On the nose of a small quadcopter, this bezel fills an oval opening and holds the left headlight; 100,000 are needed a year, for dry use with no load beyond handling. The datum is the point where the opening's fore-and-aft axis meets the nose's outer face, which is swept back 34.5° and looks 11° downward; seen from ahead the opening is 14.8 mm wide and 9.8 mm high, and it widens forward by 1.5° a side through a 1.1 mm wall. A standard 5 mm LED points straight ahead on an axis 1.7 mm outboard of the datum, with the front of its flange 6.7 mm behind it, and a trim ring, 9.4 mm across with a 5.9 mm bore, sits round the lamp on a plane that faces 18° outboard and crosses the lamp's axis 0.1 mm behind the datum.

The bezel has to look bright and put lamp and ring at two different angles in a slanted face. I mould it in ABS, which takes chrome plating well. Its walls run along the lamp's axis with 1.5° of draft, so it draws in the direction in which it enters the nose.

It is an oval cup, 0.05 mm smaller all round than the opening for cement. It stands 0.3 mm proud and reaches 2.9 mm behind the face, with walls and floor of about 1.1 mm. Through the floor runs a barrel with a 5.1 mm bore. The LED comes in from behind until its flange meets the barrel's end, which sets its depth. On the outboard side the slanting floor alone would stand up to 0.14 mm behind the barrel's end under the edge of the 5.8 mm flange, and hold it off, so a round seat 6.4 mm across is sunk into the floor there, level with the barrel's end.

The barrel's front is cut at 18° as the ring's seat. The ring is taller than the inside of the cup, so its room breaks out through the upper rim.

CAD program (build123d, mm):

```python
"""Left lamp bezel.

Drawn where it sits in the aircraft: x to the aircraft's left (outboard), -y ahead, z up.
The brief's datum is at (20.9, -69.34, 39.4).
"""

import math
from build123d import *

WALL = 1.1
FINE = 0.6
SHUT = 3
GLUE = 0.05
SEAM = 34
FLANK, SHOULDER, TAIL = 21, 29.7, 51
BROW_UNDER = 45.3
SHOULDER_PLAN = [(SHOULDER, -61.7), (32.2, -26), (FLANK - 0.6, -6.2)]  # x and y; only the first corner shapes this part
TAIL_CORNER = [(FLANK, TAIL - 2), (FLANK - 1.5, TAIL)]
DECK = SEAM - WALL
CHIN_Y = -73.2
DECK_PLAN = [(11.7, CHIN_Y), SHOULDER_PLAN[0], (30.8, -45.8), (26, -41.4), (26, -36), (27.3, -31.5), (26, -27), (FLANK, -22), *TAIL_CORNER]
FASCIA_TOP = [(12.3, -76.7), (29.3, -65)]
LAMP_X, LAMP_Z, LAMP_Y, LAMP_YAW = 22.6, 39.4, -69.2, 18
BEZEL_X, BEZEL_W, BEZEL_H, BEZEL_DEEP = 20.9, 14.8, 9.8, 2.9
RING_D = 9.4
LAMP_D, LAMP_SEAT = 5, -62.6  # a standard 5 mm LED


def polar(r, angle, about=(0, 0)):
    return about[0] + r * math.cos(math.radians(angle)), about[1] + r * math.sin(math.radians(angle))


def tan(angle):
    return math.tan(math.radians(angle))


def sketch(corners, level=0, inset=0, plane=Plane.XY):
    """A face from corners, moved in by inset, at that level over the plane."""
    points = [Vector(c[0], c[1]) for c in corners]
    if sum(a.cross(b).Z for a, b in zip(points, points[1:] + points[:1])) < 0:
        points, corners = points[::-1], corners[::-1]
    runs = []
    for k, p in enumerate(points):
        a, b = (p - points[k - 1]).normalized(), (points[(k + 1) % len(points)] - p).normalized()
        mitre = Vector(-a.Y - b.Y, a.X + b.X) / (1 + a.dot(b))
        p, turn = p + mitre * inset, math.copysign(1, a.cross(b).Z)
        if len(corners[k]) > 2 and corners[k][2]:
            r = max(corners[k][2] - turn * inset, 0.2)
            centre = p + mitre * (turn * r)
            runs.append([centre - Vector(-a.Y, a.X) * (turn * r), centre - mitre.normalized() * (turn * r), centre - Vector(-b.Y, b.X) * (turn * r)])
        else:
            runs.append([p])
    edges = []
    for run, after in zip(runs, runs[1:] + runs[:1]):
        if len(run) > 1:
            edges.append(Edge.make_three_point_arc(*run))
        if (run[-1] - after[0]).length > 1e-6:
            edges.append(Edge.make_line(run[-1], after[0]))
    return plane.offset(level) * Face(Wire(edges))


def stack(*faces):
    """A solid that runs straight from each face to the next."""
    return Solid.make_loft([f.outer_wire() for f in faces], ruled=True)


def prism(corners, start, end, draft=FINE, inset=0, plane=Plane.XY):
    """A drafted extrusion from one level to another; it narrows toward the end."""
    if not draft:
        return Solid.extrude(sketch(corners, start, inset, plane), plane.z_dir * (end - start))
    return stack(sketch(corners, start, inset, plane), sketch(corners, end, inset + abs(end - start) * tan(draft), plane))


def post(at, d, start, end, draft=FINE, plane=Plane.XY):
    """A round boss or bore, d across at its start; it narrows toward the end."""
    foot = Plane(plane.from_local_coords((at[0], at[1], start)), plane.x_dir, plane.z_dir * math.copysign(1, end - start))
    high = abs(end - start)
    return Solid.make_cone(d / 2, d / 2 - high * tan(draft), high, foot) if draft else Solid.make_cylinder(d / 2, high, foot)


def cut(solids):
    add(solids, mode=Mode.SUBTRACT)


def facet(a, b, c, inside):
    """The plane through three points, looking away from a point inside."""
    a, b, c = Vector(*a), Vector(*b), Vector(*c)
    normal = (b - a).cross(c - a).normalized()
    return Plane(a, z_dir=normal if normal.dot(a - Vector(*inside)) > 0 else -normal)


def trimmed(solid, planes, inset=0):
    """What lies behind all the planes, by inset at least."""
    for plane in planes:
        solid = solid.split(plane.offset(-inset), Keep.BOTTOM)
        solid = Compound(solid) if isinstance(solid, list) else solid
    return solid


def layer(solid, plane, outer, inner):
    """What lies between two depths behind a plane."""
    return solid.split(plane.offset(-outer), Keep.BOTTOM).split(plane.offset(-inner), Keep.TOP)


ALONG_Y = Plane((0, 0, 0), (1, 0, 0), (0, -1, 0))  # outlines in x and z; levels are -y
CORE = (0, -35, 42)
FASCIA_FACETS = [facet((0, CHIN_Y, DECK), (1, CHIN_Y, DECK), (*FASCIA_TOP[0], BROW_UNDER), CORE),
                 facet((*DECK_PLAN[1], DECK), (*FASCIA_TOP[1], BROW_UNDER), (*FASCIA_TOP[0], BROW_UNDER), CORE)]


def oval(grow, start, end, draft=1.5):
    """An oval prism along y, on the left headlight's bezel; it widens toward the front."""
    shape = lambda y, g: Face(Wire([Edge.make_ellipse(BEZEL_W / 2 + g, BEZEL_H / 2 + g, ALONG_Y.offset(-y).shift_origin((BEZEL_X, y, LAMP_Z)))]))
    return stack(*(shape(y, grow + (LAMP_Y - y) * tan(draft)) for y in (start, end)))


LAMP_FACE = Plane((LAMP_X, LAMP_Y, LAMP_Z), z_dir=(*polar(1, LAMP_YAW - 90), 0))


def ring_room():
    """What the bezel leaves free for the ring; it opens through the upper rim."""
    r = RING_D / 2 + 0.15
    return prism([(LAMP_X - r, LAMP_Z - r, r - 0.1), (LAMP_X + r, LAMP_Z - r, r - 0.1), (LAMP_X + r, LAMP_Z + 8), (LAMP_X - r, LAMP_Z + 8)], 66, 85, -SHUT, 0.1, ALONG_Y).split(LAMP_FACE, Keep.TOP)


face, at = FASCIA_FACETS[1], (LAMP_X, LAMP_Z)
with BuildPart() as bezel:
    add(layer(oval(-GLUE, -59, -80), face, -0.3, BEZEL_DEEP))
    cut(layer(oval(-WALL, -59, -80), face, -1, BEZEL_DEEP - WALL))
    # the lamp's barrel
    add(trimmed(post(at, RING_D - 0.6, -LAMP_SEAT, 75, 1.5, ALONG_Y), [LAMP_FACE]).split(face.offset(WALL / 2 - BEZEL_DEEP), Keep.TOP))
    add(post(at, LAMP_D + 2.3, -LAMP_SEAT, -LAMP_Y - 2, -1.5, ALONG_Y))
    cut([post(at, LAMP_D + 2 * GLUE, 58, 80, 0, ALONG_Y), ring_room()])
    # a seat for the lamp's flange, sunk into the slanting floor level with the barrel's end
    cut(post(at, LAMP_D + 1.4, -LAMP_SEAT, -LAMP_SEAT - 1, -FINE, ALONG_Y))

result = bezel.part
```
